This is the cylinder and air manifold of a robot tool changer, 500 a year. Heights run from the robot flange toward the tool; mm and degrees.

- Flange: 20 H7 pilot; M5 screws on 31.5 at 45, 135, 225, 315; 5 dowel there at 270.
- Ball carrier, 48 square: 44.45 boss seats at 17.5, flange underside 19.5. Pins 3x10 on 50 at 129 and 305, feet at 13.5. M3x16 from behind on 29.5 at 0 and 180, heads seated at 4.5.
- Piston: 19.7 rim, 17x1.5 seal working from 4.3 to 13.3, rear stop at 3. Air to both ends, M5 fittings on side 270.
- Six tool lines: M5 fittings on sides 0, 90, 180; exits on 37, 15 either side of each.
- Joint seals: 3x1.5 per line, 21x1.5 round the cylinder.
- Plug: 15.9 head, -1.3 to -0.3; 12.9 stem to 2.9, with a 10x1.5 seal round it; DIN 472 ring behind.
- Modules, same three sides: M3, 24 apart, heights 3 and 15.

Air: 10 bar.

With this many holes and only 10 bar, I choose 6061-T6, turned from bar, then milled and drilled on the flats and anodised. Cylinder and boss recess are bored in one chucking, so the cylinder and the ball carrier share an axis.

The bore is 20 mm, with its floor at 3. Above 13.5 it opens to 21, so the piston seal goes in past the front air drilling at 14.8 without rubbing on it. The rear drilling, at 2.7, cuts into the floor's edge. Both lock ports sit 1.3 mm further in than their drillings, which gives a fitting's gasket a full seat.

Each tool line is a 2.5 mm drilling straight down into its side port, so nothing needs plugging. The joint seals lie 1.15 deep, which squeezes their 1.5 cord by 23%. The top face stops at 19.4, leaving 0.1 open, so the carrier seats on its boss alone. The pin holes continue at 2.5 mm, which makes a step for the pins and lets them be driven out from behind.

CAD program (CadQuery, mm):

```python
"""Body."""

from math import cos, radians, sin, tan
import cadquery as cq

FLATS, CORNER_D, FACE_Z, SEAM_Z = 48, 56, 25, 19.5
BODY_Z = SEAM_Z - 0.1  # the holder seats on its boss, so the seam stays just open
EDGE, CHAMFER = 0.2, 0.5
LEAD, LEAD_ANGLE = 0.8, 20  # lead-ins for O-rings
POINT_ANGLE = 140  # floors of drilled holes
BOLT_CIRCLE = 31.5
DOWEL_D = 5
DOWEL_FIT, DOWEL_CLEAR = 6, 5.2  # the dowel fits the body over this length and passes freely through the rest
SPIGOT_D, SPIGOT_L = 20, 3.5  # h7
SCREW_HOLE = 5.5
SEAL_CIRCLE = 37
SEAL_ANGLE = 15
PIN_D, PIN_CIRCLE, PIN_ANGLES = 3, 50, (129, 305)  # the first is set aside to clear a module thread
PIN_Z = 13.5
PUNCH_HOLE = 2.5  # each pin stands on the step of this hole, and is driven out through it
TIE_CIRCLE = 29.5
TIE_HOLE = 3.4
TIE_BORE = 6
TIE_Z = 4.5
AIR_FLATS, LOCK_FLAT = (0, 90, 180), 270
PORT_D, PORT_CORE, PORT_PITCH, PORT_Z = 5, 4.2, 12, 9.3
MODULE_D, MODULE_CORE, MODULE_PITCH, MODULE_ZS = 3, 2.5, 24, (3, 15)
PORT_THREAD, MODULE_THREAD, CORE_DEPTH = 6.5, 6, 8  # to the tap's tip; a port has 4.5 of full thread
CLOSE_Z, OPEN_Z, FEED_D, FEED_DEPTH = 2.7, 14.8, 1.5, 17.5  # drillings to the cylinder's floor and mouth
PORT_INSET = 1.3  # their ports lie further in, so that a fitting's gasket has a full seat
DUCT_D, DUCT_POCKET = 2.5, 6.3
RECESS_D = 44.5
SEAT_Z = 17.5
BOSS_EDGE = 0.3
BORE_D = 20
FLOOR_Z = 3
ENTRY_D, ENTRY_Z, ENTRY_ANGLE = 21, 13.5, 30  # the mouth is wider than the piston seal, which so clears the drilling
GASKET_D, GASKET_DEPTH = 24, 1.15  # seat of the cylinder seal; the duct seals lie as deep
RING_BORE = 16
RING_D = 16.8
RING_GROOVE_W = 1.1
RING_Z = -2.3
PLUG_BORE = 13
SHOULDER_Z = -0.2


def polar(diameter, angle):
    return diameter / 2 * cos(radians(angle)), diameter / 2 * sin(radians(angle))


SCREWS = [polar(BOLT_CIRCLE, 45 + 90 * i) for i in range(4)]
DOWEL = polar(BOLT_CIRCLE, LOCK_FLAT)
PINS = [polar(PIN_CIRCLE, a) for a in PIN_ANGLES]
TIES = [polar(TIE_CIRCLE, a) for a in (0, 180)]
DUCTS = [polar(SEAL_CIRCLE, a + side * SEAL_ANGLE) for a in AIR_FLATS for side in (-1, 1)]
PORTS = [(side * PORT_PITCH / 2, PORT_Z) for side in (-1, 1)]
MODULE_HOLES = [(side * MODULE_PITCH / 2, z) for z in MODULE_ZS for side in (-1, 1)]
FEEDS = [(-PORT_PITCH / 2, CLOSE_Z), (PORT_PITCH / 2, OPEN_Z)]
LOCK_PORTS = [(x, z + way * PORT_INSET) for (x, z), way in zip(FEEDS, (1, -1))]
DUCT_DEPTH = SEAT_Z - PORT_Z + DUCT_D / 2
PIN_DEPTH = BODY_Z - PIN_Z
ENTRY_L = (ENTRY_D - BORE_D) / 2 / tan(radians(ENTRY_ANGLE))
LEAD_R = LEAD * tan(radians(LEAD_ANGLE))


def side_plane(angle, distance):
    """A plane that faces outward at this angle, with y along the axis."""
    return cq.Plane(
        origin=(*polar(2 * distance, angle), 0),
        xDir=(*polar(2, angle + 90), 0),
        normal=(*polar(2, angle), 0),
    )


def point_length(d):
    return d / 2 / tan(radians(POINT_ANGLE / 2))


def drill(part, plane, points, d, depth):
    """A blind hole with the drill's point, at each of these points."""
    bit = (
        cq.Workplane("XZ")
        .polyline([(0, 0), (d / 2, 0), (d / 2, -depth), (0, -depth - point_length(d))])
        .close()
        .revolve(360, (0, 0), (0, 1))
        .val()
    )
    return part.cut(cq.Workplane(plane).pushPoints(points).eachpoint(lambda loc: bit.moved(loc), True))


def flat_hole(part, plane, points, d, depth):
    """A blind hole with a flat floor, at each of these points."""
    return part.cut(cq.Workplane(plane).pushPoints(points).circle(d / 2).extrude(-depth))


def cut_round(part, d, z0, z1, at=((0, 0),)):
    """Bores, grooves and pockets parallel to the axis."""
    return part.cut(cq.Workplane("XY", origin=(0, 0, z0)).pushPoints(at).circle(d / 2).extrude(z1 - z0))


CYLINDER_BORE = [
    (RECESS_D / 2 + BOSS_EDGE, BODY_Z), (RECESS_D / 2, BODY_Z - BOSS_EDGE), (RECESS_D / 2, SEAT_Z),
    (GASKET_D / 2, SEAT_Z), (GASKET_D / 2, SEAT_Z - GASKET_DEPTH),
    (ENTRY_D / 2, SEAT_Z - GASKET_DEPTH), (ENTRY_D / 2, ENTRY_Z + ENTRY_L), (BORE_D / 2, ENTRY_Z), (BORE_D / 2, FLOOR_Z)]
CLOSURE_BORE = [
    (RING_BORE / 2 + EDGE, -SPIGOT_L), (RING_BORE / 2, EDGE - SPIGOT_L), (RING_BORE / 2, SHOULDER_Z),
    (PLUG_BORE / 2 + LEAD_R, SHOULDER_Z), (PLUG_BORE / 2, SHOULDER_Z + LEAD), (PLUG_BORE / 2, FLOOR_Z)]

spigot = cq.Workplane("XY").circle(SPIGOT_D / 2).extrude(-SPIGOT_L).edges("<Z").chamfer(CHAMFER)
bore = (
    cq.Workplane("XZ")
    .polyline([(0, BODY_Z), *CYLINDER_BORE, *CLOSURE_BORE[::-1], (0, -SPIGOT_L)])
    .close()
    .revolve(360, (0, 0), (0, 1))
)
body = (
    cq.Workplane("XY")
    .circle(CORNER_D / 2)
    .extrude(BODY_Z)
    .edges("%CIRCLE")
    .chamfer(EDGE)
    .union(spigot)
    .intersect(cq.Workplane("XY").box(FLATS, FLATS, 2 * FACE_Z))
    .cut(bore)
)
body = cut_round(body, RING_D, RING_Z, RING_Z + RING_GROOVE_W)
body = cut_round(body, SCREW_HOLE, 0, SEAT_Z, SCREWS)
body = cut_round(body, DOWEL_D, 0, SEAT_Z, [DOWEL])  # H7

seat = cq.Plane(origin=(0, 0, SEAT_Z))
top = cq.Plane(origin=(0, 0, BODY_Z))
body = drill(body, seat, [DOWEL], DOWEL_CLEAR, SEAT_Z - DOWEL_FIT)
body = cut_round(body, TIE_HOLE, TIE_Z, SEAT_Z, TIES)
body = cut_round(body, TIE_BORE, 0, TIE_Z, TIES)
body = cut_round(body, DUCT_POCKET, SEAT_Z - GASKET_DEPTH, SEAT_Z, DUCTS)
body = drill(body, seat, DUCTS, DUCT_D, DUCT_DEPTH)
body = drill(body, top, PINS, PIN_D, PIN_DEPTH)
body = cut_round(body, PUNCH_HOLE, 0, BODY_Z, PINS)

for a in AIR_FLATS:
    flat = side_plane(a, FLATS / 2)
    body = flat_hole(body, flat, PORTS, PORT_D, PORT_THREAD)
    body = drill(body, flat, PORTS, PORT_CORE, CORE_DEPTH)
    body = flat_hole(body, flat, MODULE_HOLES, MODULE_D, MODULE_THREAD)
    body = drill(body, flat, MODULE_HOLES, MODULE_CORE, CORE_DEPTH)

lock = side_plane(LOCK_FLAT, FLATS / 2)
body = flat_hole(body, lock, LOCK_PORTS, PORT_D, PORT_THREAD)
body = flat_hole(body, lock, LOCK_PORTS, PORT_CORE, CORE_DEPTH)
body = drill(body, lock, FEEDS, FEED_D, FEED_DEPTH)

result = body
```
